This flat link serves twice on each side of a flapping robot bird, once as a fixed upright and once as the inner half of a wing. All joints are M4 and lie on one straight line, measured from the first joint.

- As upright: bolts to a post at 0 and 16 mm, to a cross strip at 32 mm, carries the wing's pivot at 104 mm, and bolts to a head strip at 120 mm.
- As wing: pivots at 0, is pushed by a drive pin at 48 mm, and clamps the outer wing at 120 mm.

If a child holds the wing at its far joint, the pin pushes with 40 N across the strip at mid-stroke. That force acts 24 mm in front of the strip's mid-plane, so it twists the strip too. The strip must also join school parts drilled at 8 mm pitch. Children handle it bare-handed. Make 40,000 a year.

Every joint falls on a multiple of 8 mm, so sixteen 4.2 mm holes at 8 mm pitch cover both jobs and any other build. I blank the strip from 4 mm 5052-H32 sheet, drill it and anodise it.

The width is 9.4 mm, which leaves 2.6 mm of metal each side of a hole. With the wing held at 120 mm, the 40 N at 48 mm bends the strip by 40 × 48 × 72/120 = 1,150 N mm. Across a hole the section modulus is about 54 mm³, so the stress is about 21 MPa. The pin's overhang adds a twist of 40 × 24 = 960 N mm, which the 4 mm thickness is there to carry. The alloy yields near 190 MPa.

The ends are full rounds about the last holes, so a strip can swing round its end pivot without a corner sweeping out. Edges are tumbled to a 0.4 mm radius for bare hands. A 0.3 mm countersink on one face leads the screws in.

The model, in CadQuery:

```python
"""Middle strip."""

import cadquery as cq

GRID = 8
HOLE = 4.2  # passes M4
STRIP_W = 9.4
STRIP_T = 4
MIDDLE_HOLES = 16
LEAD_IN = 0.3  # at the mouths of holes and bores
TUMBLED_EDGE = 0.4


def strip_holes(count):
    return [(k * GRID, 0) for k in range(count)]


count = MIDDLE_HOLES

span = (count - 1) * GRID
result = (
    cq.Workplane("XY")
    .center(span / 2, 0)
    .slot2D(span + STRIP_W, STRIP_W)
    .extrude(STRIP_T)
    .faces("|Z")
    .edges()
    .fillet(TUMBLED_EDGE)
    .faces(">Z")
    .workplane(origin=(0, 0, STRIP_T))
    .pushPoints(strip_holes(count))
    .cskHole(HOLE, HOLE + 2 * LEAD_IN, 90)
)
```
